- Holds a servo motor's stator, joins its end brackets and sheds about 150 W in 40 °C air. 6,000 a year.
- Datum: front end and axis; x to the right and y up, seen from the rear. Length 139 mm, inside a 100 mm square except on top.
- Stator: steel, 91.10 outside, from 27.5 to 117.5, entering from the front. Its back has a notch at the top, 3.1 wide and 2 deep. Peak torque 19.1 N m, with the frame at 105 °C and the iron at 110 °C.
- Brackets: O-ringed spigots 5 long, 91 front and 89 rear; four M4 screws each at (44.5, 28) and its quarter turns.
- Terminal box: 41.5 square, centred at 115, seat 51 above the axis; M3 screws on a 26.97 square; two 2.8 pegs, 3 long, at 107, 18.4 either side.
- Leads: grommet 16 x 7 x 4 at 129.4, long side across the axis; its neck, 13.5 x 4.5 and 2.8 long, goes through to the bore.
- Earth screw: M4 at 120, x = 9.

The section is the same from end to end, so I extrude it in 6063-T6 and saw it to length. A cast tube would lose most of its wall to draft. The tube is 97 mm outside, which leaves 3 mm over the stator. Ribs 2.2 wide reach out to 49.5 from the axis for cooling, and 9 mm bosses carry M4 threads 11.5 deep at both ends.

The frame alone doesn't shed the 150 W. At 105 °C its 0.075 m² gives off about 60 W, 33 by convection and 27 by radiation. The other 90 W must go out through the parts screwed to it, most of it through the front bracket, so the motor holds its rating only on a metal mounting that cools as well as a painted aluminium plate of 350 x 350 x 12 with both faces in the air. I ask the lead engineer to state that plate beside the rating in the motor's data sheet, as is usual for servo motors.

The front is bored to 91 as far as a shoulder at 117.5, where the stator stops; behind it the bore is 89. The 0.10 mm shrink fit loses about 0.08 when hot. Two 2.98 mm dowel holes at 101 and 109 therefore open into the stator's top notch, and each pin takes 19.1 / 0.0445 / 2 = 215 N.

A flat deck, 42 wide and 51 above the axis, seats the box. The box's M3 holes end blind, so they don't open into the bore.

The part in CadQuery (millimetres):

```python
"""Frame. z = 0 is its front end, with z toward the rear and y up.
Names that end in _AT, STACK_END and POWER's "at" are distances behind the motor's mounting face, which lies FLANGE_T ahead of that end."""

import math
import cadquery as cq

LEAD = 0.5  # lead-in chamfers
BREAK = 0.3  # broken edges
PIN_FIT = 0.02
PITCH = {2.5: 0.45, 3: 0.5, 4: 0.7, 8: 1.25}
TAP_DRILL = {2.5: 2.05, 3: 2.5, 4: 3.3, 8: 6.8}
DRILL_POINT = 0.3  # length of a 118 degree point, in diameters
FLANGE_T = 10
HOUSING_SCREW = (44.5, 28)  # one a side, as a pinwheel
FRAME_L, FRAME_D = 139, 97
RIB_TIP, RIB_W, RIB_FIRST, RIB_PITCH = 49.5, 2.2, 11, 7.3
BOSS_W, BOSS_R = 9, 3
DECK_W, DECK_TOP = 42, 51
FLUTES, FLUTE_PITCH, FLUTE_R, FLUTE_DEPTH = 3, 2, 0.5, 0.3  # fine grooves along each corner, degrees apart
FRAME_REAR_BORE = 89
FRAME_THREAD = 11.5
DOWEL_D = 3
DOWELS_AT = (111, 119)
STATOR_D = 91
STACK_AT = 37.5
STACK_L = 90
STACK_END = STACK_AT + STACK_L
POWER = dict(at=125, holes=26.97)
BOX_THREAD = 4.8
BOX_PEG_L = 3
BOX_PEG_HOLE = 3
BOX_PEGS = ((-8, -18.4), (-8, 18.4))
LEADS_AT = 139.4
GROMMET = (16, 7)
GROMMET_T = 4
LEAD_WINDOW = (13.5, 4.5)
EARTH_AT = 130
EARTH_Y = 9


def polar(r, degrees):
    return r * math.cos(math.radians(degrees)), r * math.sin(math.radians(degrees))


def pinwheel(x, y):
    return [(x, y), (-y, x), (-x, -y), (y, -x)]


def square(side):
    return pinwheel(side / 2, side / 2)


HOUSING_HOLES = pinwheel(*HOUSING_SCREW)


def turned(points):
    """A round piece, with its half section through points (radius, z)."""
    return cq.Workplane("XZ").polyline(points).close().revolve(360, (0, 0, 0), (0, 1, 0))


def drill_depth(size, thread):
    """Depth of the full diameter under a blind thread."""
    return thread + 1.6 * PITCH[size]


def blind_thread(size, thread):
    """The room of a countersunk, blind tapped hole, from z = 0 down."""
    drill, deep = TAP_DRILL[size], drill_depth(size, thread)
    return turned([(0, 0), (size / 2 + BREAK, 0), (size / 2, -BREAK), (size / 2, -thread), (drill / 2, -thread), (drill / 2, -deep), (0, -deep - DRILL_POINT * drill)])


def blind_threads(plane, points, size, thread):
    """Blind tapped holes at points on a plane."""
    hole = blind_thread(size, thread).val()
    return cq.Workplane(plane).pushPoints(points).eachpoint(lambda place: hole.moved(place), True)


def facing_front(z):
    """A face at z that looks toward the shaft's end."""
    return cq.Plane(origin=(0, 0, z), xDir=(1, 0, 0), normal=(0, 0, -1))


def from_front(points):
    return [(x, -y) for x, y in points]


STATOR_SHOULDER = STACK_END - FLANGE_T
FRAME_BORE_LINE = [(STATOR_D / 2 + LEAD, 0), (STATOR_D / 2, 2 * LEAD), (STATOR_D / 2, STATOR_SHOULDER), (FRAME_REAR_BORE / 2, STATOR_SHOULDER), (FRAME_REAR_BORE / 2, FRAME_L - 2 * LEAD), (FRAME_REAR_BORE / 2 + LEAD, FRAME_L)]


def rib(side, y, width, radius):
    """A rib along the frame, on the side at that angle."""
    return (
        cq.Workplane("XY")
        .box(RIB_TIP, width, FRAME_L, centered=(False, True, False))
        .edges("|Z")
        .fillet(radius)
        .translate((0, y, 0))
        .rotate((0, 0, 0), (0, 0, 1), side)
    )


def frame_profile():
    """The extruded section, at full length. The underside repeats the sides."""
    top = (
        cq.Workplane("XY")
        .box(DECK_W, DECK_TOP, FRAME_L, centered=(True, False, False))
        .edges("|Z")
        .fillet(0.6)
    )
    # the cylinder's seam is turned to lie under the deck
    body = cq.Workplane("XY").circle(FRAME_D / 2).extrude(FRAME_L).rotate((0, 0, 0), (0, 0, 1), 90).union(top)
    for side in (0, 90, 180, 270):
        ribs = [-RIB_FIRST - 2 * RIB_PITCH] + [way * (RIB_FIRST + k * RIB_PITCH) for way in (-1, 1) for k in (0, 1) if side != 90]
        for y in ribs:
            body = body.union(rib(side, y, RIB_W, 0.6))
        body = body.union(rib(side, HOUSING_SCREW[1], BOSS_W, BOSS_R))
    # the roots of the ribs, bosses and deck
    body = body.edges("|Z").filter(lambda e: math.hypot(e.Center().x, e.Center().y) < FRAME_D / 2 + 0.01).fillet(0.6)
    flutes = [polar(FRAME_D / 2 + FLUTE_R - FLUTE_DEPTH, corner + (k - (FLUTES - 1) / 2) * FLUTE_PITCH) for corner in range(45, 360, 90) for k in range(FLUTES)]
    return body.cut(cq.Workplane("XY").pushPoints(flutes).circle(FLUTE_R).extrude(FRAME_L))


deck = cq.Plane(origin=(0, DECK_TOP, -FLANGE_T), xDir=(0, 0, 1), normal=(0, 1, 0))
rear = cq.Plane(origin=(0, 0, FRAME_L), xDir=(1, 0, 0), normal=(0, 0, 1))
frame = (
    frame_profile()
    .cut(turned([(0, 0), *FRAME_BORE_LINE, (0, FRAME_L)]))
    .cut(blind_threads(facing_front(0), from_front(HOUSING_HOLES), 4, FRAME_THREAD))
    .cut(blind_threads(rear, HOUSING_HOLES, 4, FRAME_THREAD))
)
# under the power box
frame = (
    frame.cut(blind_threads(deck, [(POWER["at"] + x, y) for x, y in square(POWER["holes"])], 3, BOX_THREAD))
    .copyWorkplane(cq.Workplane(deck))
    .pushPoints([(POWER["at"] + x, y) for x, y in BOX_PEGS])
    .hole(BOX_PEG_HOLE, BOX_PEG_L)
    .pushPoints([(EARTH_AT, EARTH_Y)])
    .hole(4, 12)
    .pushPoints([(x, 0) for x in DOWELS_AT])
    .cskHole(DOWEL_D - PIN_FIT, DOWEL_D + 2 * BREAK, 90, 12)
)
for size, depth in ((GROMMET, GROMMET_T), (LEAD_WINDOW, 12)):
    frame = frame.pushPoints([(LEADS_AT, 0)]).slot2D(*size, 90).cutBlind(-depth)

result = frame
```
